Fourteen 300 W halogen lamps heat a 244 mm disc through a quartz window above them. This part holds the lamps, aims their light at the disc's outer zone and carries off the waste heat.

- Datum: its joint with the window's clamp ring. The ring's bore is 192 mm; the glass lies 7.5 mm above the joint, must not be touched, and needs cooling too.
- Ring: six M4 on radius 112 mm from 30°, every 60°; two 4.2 mm guide holes on the same radius at 60° and 240°.
- Lamps: glass 50 mm high, 16 mm thick, foot 10 mm. Sockets: flange 19 x 2 mm, body 16 mm, fitted from below and held by a ring with seven M3 on radius 96 mm from 12.9°, every 51.4°.
- A pan of 232 mm bore laps 8 mm over the lower end. Three M3 hold it from the side, 41 mm below the joint, at 100°, 220° and 340°.
- Also to be seated: a thermostat (two M3, 24 mm apart), an M4 earth screw and, under the lower face at 180°, the switch that cuts the lamps when the pan is off (two M3, 19 mm apart; 14 mm high when pressed).
- The leads of lamps and switch pass from outside into the pan.
- Room: radius 120 mm; pan floor 59 mm below the joint.
- Water: 20 °C, 4 l/min, 4 bar, two G1/8 ports.
- 150 a year.

Bare lamps would throw half their light downwards, so each gets a cone of its own. Aluminium conducts the heat to the water, and gold on the polished cones returns the infrared. 6061-T6 also welds, which the water jacket needs. The part is turned, then milled from both faces, and from the side for the ports, the thermostat, the earth screw and the pan's screws.

The cones open from 14 to 33 mm. On a circle of 78 mm radius they stand 34.7 mm apart, which leaves 1.7 mm between the mouths. They reach out to 94.5 mm, just inside the 95.5 mm crown, so the light starts as far out as the clamp ring allows.

The crown rises 7 mm through the ring and stops 0.5 mm under the glass, which it cools across that gap. At 52 mm overall height, the lamps end 2 mm below its top.

A water channel from radius 97.5 to 107 mm runs round the cones, with a dam between the ports. Even if the water took all 4.2 kW, it would warm by only 15 K. A hollow under the crown saves 1.5 kg.

CAD program (build123d, mm):

```python
"""Lamp reflector. A ring of gilded cups, in a water-cooled wall, beams the light at the disc's outer zone. The crown carries them up through the clamp ring to the window.
Origin on the axis, level with the lower face; the joint with the clamp ring lies at z = 45.
Constants that end in _Z count from the clamp ring's upper face, 15 over the joint."""

from math import cos, radians, sin
from build123d import *

G18 = 9.73
PRESS = 0.02  # holes for dowel pins are reamed so much under size
CLEAR = {3: 3.4, 4: 4.5, 5: 5.5, 6: 6.6}
LIMIT_PITCH = 19
WINDOW_T = 14.8
WINDOW_SEAT = 8
WINDOW_PAD_T = 0.5
WINDOW_FLOAT = 0.2
LAMP_R = 118
CLAMP_T = 15
LAMP_SCREW_R = 112
REFLECTOR_Z = -60
LAMP_CIRCLE_R = 78
LAMPS = 14
CUP_FLOOR, CUP_MOUTH, CROWN_R, CROWN_GAP = 6, 33, 95.5, 0.5  # each lamp stands in a cone; the reflector's crown cools the window across this gap
HOLLOW_R = (66, 58)
PAN_T = 2
PAN_LAP = 8
JACKET_IN, JACKET_OUT, JACKET_FLOOR, JACKET_SEAT, JACKET_PORT_Z, JACKET_PORT_ANGLE = 97.5, 107, 11, 8, -34, 9
JACKET_SPOT_D = 15
PINCH_HOLE = (14, CUP_FLOOR)
SOCKET_SEAT = (19.4, 2)
GUIDE_PIN = (4, 20)
REFLECTOR_ANGLES = range(30, 360, 60)
REFLECTOR_SCREW_SEAT = 3
SOCKET_SCREW_R = 96
PAN_SCREW_Z = -56
REFLECTOR_ROOF = 5
PAN_ANGLES = (100, 220, 340)
THERMOSTAT_PITCH = 24
CHASE_ANGLES, CHASE_H, PAN_SWITCH_R = (167, 193), 28, 108  # chases for the lamps' leads and for the pan switch's
THERMOSTAT_X, THERMOSTAT_Z = -117, -33.5  # on a flat of the water-cooled wall
BOND_ANGLE, BOND_Z, BOND_SPOT, BOND_DEEP = 228, -28, (10, 0.5), 7  # the reflector's earth screw; its spot face: across, deep
ADD, CUT = Mode.ADD, Mode.SUBTRACT
CENTRE = [(0, 0)]


def polar(r, angle):
    return (r * cos(radians(angle)), r * sin(radians(angle)))


def circle_of(r, count, start=0):
    return [polar(r, start + 360 * k / count) for k in range(count)]


def point(place, x=0, y=0, z=0):
    return tuple((place * Pos(x, y, z)).position)


def outline(corners):
    """A polygon; a third number rounds that corner."""
    with BuildSketch() as shape:
        with BuildLine():
            Polyline(*[c[:2] for c in corners], close=True)
        make_face()
        for x, y, r in (c for c in corners if len(c) == 3):
            fillet(shape.vertices().sort_by_distance((x, y, 0))[0], r)
    return shape.sketch


def rectangle(x0, x1, y0, y1, r=0):
    return outline([(x, y, r) if r else (x, y) for x, y in ((x0, y0), (x1, y0), (x1, y1), (x0, y1))])


def slab(sketch, z0, z1, mode=ADD, plane=Plane.XY):
    """Extrudes a sketch between two heights over a plane."""
    extrude(plane.offset(z0) * sketch, z1 - z0, dir=plane.z_dir, mode=mode)


def turned(profile, mode=ADD):
    """Revolves a profile of (radius, height) about z."""
    revolve(Plane.XZ * outline(profile), Axis.Z, mode=mode)


def rod(d, z0, z1, at=CENTRE, mode=ADD):
    with Locations(*[(x, y, (z0 + z1) / 2) for x, y, *_ in at]):
        Cylinder(d / 2, z1 - z0, mode=mode)


def bore(d, z0, z1, at=CENTRE):
    rod(d, z0, z1, at, CUT)


def drill(d, depth, mouths, way, mode=CUT):
    """Holes, or with ADD pegs, from each mouth along a direction."""
    with Locations(*[Plane(mouth, z_dir=way).location for mouth in mouths]):
        Cylinder(d / 2, depth, align=(Align.CENTER, Align.CENTER, Align.MIN), mode=mode)


def ring(r0, r1, z0, z1, mode=ADD):
    turned([(r0, z0), (r1, z0), (r1, z1), (r0, z1)], mode)


BOND_PLACE = Rot(0, 0, BOND_ANGLE) * Pos(LAMP_R - BOND_SPOT[1], 0, BOND_Z)
LIMIT_SCREWS = circle_of(LIMIT_PITCH / 2, 2, 90)
WINDOW_TOP = WINDOW_SEAT - WINDOW_PAD_T - WINDOW_FLOAT
CROWN_H = WINDOW_TOP - WINDOW_T - CROWN_GAP - REFLECTOR_Z
GUIDE_PINS = circle_of(LAMP_SCREW_R, 2, 60)
REFLECTOR_SCREWS = [polar(LAMP_SCREW_R, angle) for angle in REFLECTOR_ANGLES]
LAMPS_AT, SOCKET_SCREWS = circle_of(LAMP_CIRCLE_R, LAMPS), circle_of(SOCKET_SCREW_R, LAMPS // 2, 180 / LAMPS)
THERMOSTAT_SCREWS = circle_of(THERMOSTAT_PITCH / 2, 2)
PAN_SCREWS = [polar(LAMP_R, angle) for angle in PAN_ANGLES]


def jacket_outline():
    """The water jacket; a dam parts inlet from outlet."""
    with BuildSketch() as jacket:
        Circle(JACKET_OUT)
        Circle(JACKET_IN, mode=CUT)
        add(rectangle(0, LAMP_R, -5, 5), mode=CUT)
        fillet(jacket.vertices(), 4.5)
    return jacket.sketch


def wire_chase(angle):
    return Rot(0, 0, angle) * rectangle(JACKET_OUT + 2.5, LAMP_R + 12, -5, 5, 4.5)


def screw_notch(angle):
    return Rot(0, 0, angle) * rectangle(LAMP_SCREW_R - 5.5, LAMP_R + 12, -5.5, 5.5, 5)


top, (mouth, dome) = -CLAMP_T - REFLECTOR_Z, HOLLOW_R
ceiling, port_z, spigot = CROWN_H - REFLECTOR_ROOF, JACKET_PORT_Z - REFLECTOR_Z, LAMP_R - PAN_T - 0.2
with BuildPart() as reflector:
    turned([(0, ceiling), (dome, ceiling, 4), (mouth, 0), (spigot - 0.5, 0), (spigot, 1), (spigot, PAN_LAP), (LAMP_R, PAN_LAP), (LAMP_R, top),
            (CROWN_R, top), (CROWN_R, CROWN_H), (0, CROWN_H)])
    with Locations(*[(x, y, (CUP_FLOOR + CROWN_H) / 2) for x, y in LAMPS_AT]):
        Cone(PINCH_HOLE[0] / 2, CUP_MOUTH / 2, CROWN_H - CUP_FLOOR, mode=CUT)
    # A separate ring, 3 thick, is welded in here to close the jacket; it lies low enough for its welds to stay under the joint face
    ring(JACKET_IN - 1, JACKET_OUT + 1, top - JACKET_SEAT, top, CUT)
    slab(jacket_outline(), JACKET_FLOOR, top, CUT)
    for s in (-1, 1):
        way = Vector(*polar(1, s * JACKET_PORT_ANGLE))
        drill(G18, 14, [way * (LAMP_R - 1) + (0, 0, port_z)], -way)
        drill(JACKET_SPOT_D, 2, [way * (LAMP_R - 1) + (0, 0, port_z)], way)
    for angle in CHASE_ANGLES:
        slab(wire_chase(angle), 0, CHASE_H, CUT)
    for d, deep in (PINCH_HOLE, SOCKET_SEAT):
        bore(d, 0, deep, LAMPS_AT)
    bore(CLEAR[4], 0, top, REFLECTOR_SCREWS)
    for angle in REFLECTOR_ANGLES:
        slab(screw_notch(angle), 0, REFLECTOR_SCREW_SEAT, CUT)
    bore(GUIDE_PIN[0] - PRESS, top - GUIDE_PIN[1] / 2, top, GUIDE_PINS)
    bore(3, 0, 8, SOCKET_SCREWS + [(-PAN_SWITCH_R, y) for _, y in LIMIT_SCREWS])
    # Seats of the thermostat and the earth screw
    slab(rectangle(-LAMP_R, THERMOSTAT_X, -LAMP_R, LAMP_R), 0, top, CUT)
    drill(3, 6, [(THERMOSTAT_X, 0, THERMOSTAT_Z - REFLECTOR_Z + z) for z, _ in THERMOSTAT_SCREWS], (1, 0, 0))
    way, seat = Vector(*polar(1, BOND_ANGLE)), [Vector(point(BOND_PLACE)) - (0, 0, REFLECTOR_Z)]
    drill(BOND_SPOT[0], 2, seat, way)
    drill(4, BOND_DEEP, seat, -way)
    for x, y in PAN_SCREWS:
        drill(3, 10, [(x, y, PAN_SCREW_Z - REFLECTOR_Z)], (-x, -y, 0))

result = reflector.part
```
